Four equal rails span between the two side walls of a furnace's sheet shell, at the front and rear, top and bottom. Datum for each: the outer edge where two faces of the shell meet at a right angle.

- Sides: 594 mm apart between their inturned rims, which are 28 mm wide. The rail continues both rims' faces flush.
- Front panel: lies in the front face, its edges 29.5 mm from the datum.
- Top cover: lies in the top face, its edges 29 mm from the datum.
- Back cover: lies on the rear face and starts 7.5 mm from the datum.
- Upper rails rest on two steel bars, 1.5 mm below the top face, whose inner edges are 556 mm apart.
- Lower rails stay on the deck when the shell is lifted off, so the sides must pass their ends.
- Load: a 150 N push on one side wall, taken along a single rail.
- Dry room, warm air inside. 1,200 a year.

Each rail has to continue two faces of the shell at once, so it is a plain angle. Both legs are 28 mm, as wide as the sides' rims, which leaves 1.5 mm to the front panel and 1 mm to the top cover. With equal legs, one piece turned in quarter turns serves all four places.

It is 593 mm long. The 0.5 mm left at each end lets the shell come down past the lower rails, and is small enough to weld across at the upper ones.

The upper rails lap the bars by (593 − 556) / 2 = 18.5 mm at each end, room for a weld. The back cover overlaps the rear rails by 28 − 7.5 = 20.5 mm.

Sheet of 1.5 mm is ample: 150 N along a section of about 80 mm² makes 1.9 MPa. As a strut with pinned ends, with about 2,400 mm⁴ about its weakest axis, the rail has a buckling load of π² × 210,000 × 2,400 / 593² = 14 kN. DC01 is laser-cut and folded once, with an inside radius of 1.5 mm, and welds readily.

The part in FreeCAD (millimetres):

```python
"""Shell rail."""

import math

import FreeCAD as App
import Part
from FreeCAD import Vector

THIN = 1.5
RELIEF = 0.5
WIDTH = 650
FRAME = 28
OPENING_W = WIDTH - 2 * FRAME
length = OPENING_W - 2 * RELIEF
t = THIN

r_in = t
r_out = 2 * t
x = -length / 2
c = r_out  # bend centre, in y and z
m_in = c - r_in * math.sqrt(0.5)
m_out = c - r_out * math.sqrt(0.5)

# L profile with a rounded bend
profile = Part.Wire([
    Part.LineSegment(Vector(x, 0, FRAME), Vector(x, 0, c)).toShape(),
    Part.Arc(Vector(x, 0, c), Vector(x, m_out, m_out), Vector(x, c, 0)).toShape(),
    Part.LineSegment(Vector(x, c, 0), Vector(x, FRAME, 0)).toShape(),
    Part.LineSegment(Vector(x, FRAME, 0), Vector(x, FRAME, t)).toShape(),
    Part.LineSegment(Vector(x, FRAME, t), Vector(x, c, t)).toShape(),
    Part.Arc(Vector(x, c, t), Vector(x, m_in, m_in), Vector(x, t, c)).toShape(),
    Part.LineSegment(Vector(x, t, c), Vector(x, t, FRAME)).toShape(),
    Part.LineSegment(Vector(x, t, FRAME), Vector(x, 0, FRAME)).toShape(),
])
sheet = Part.Face(profile).extrude(Vector(length, 0, 0))

result = sheet
Part.show(result)
```
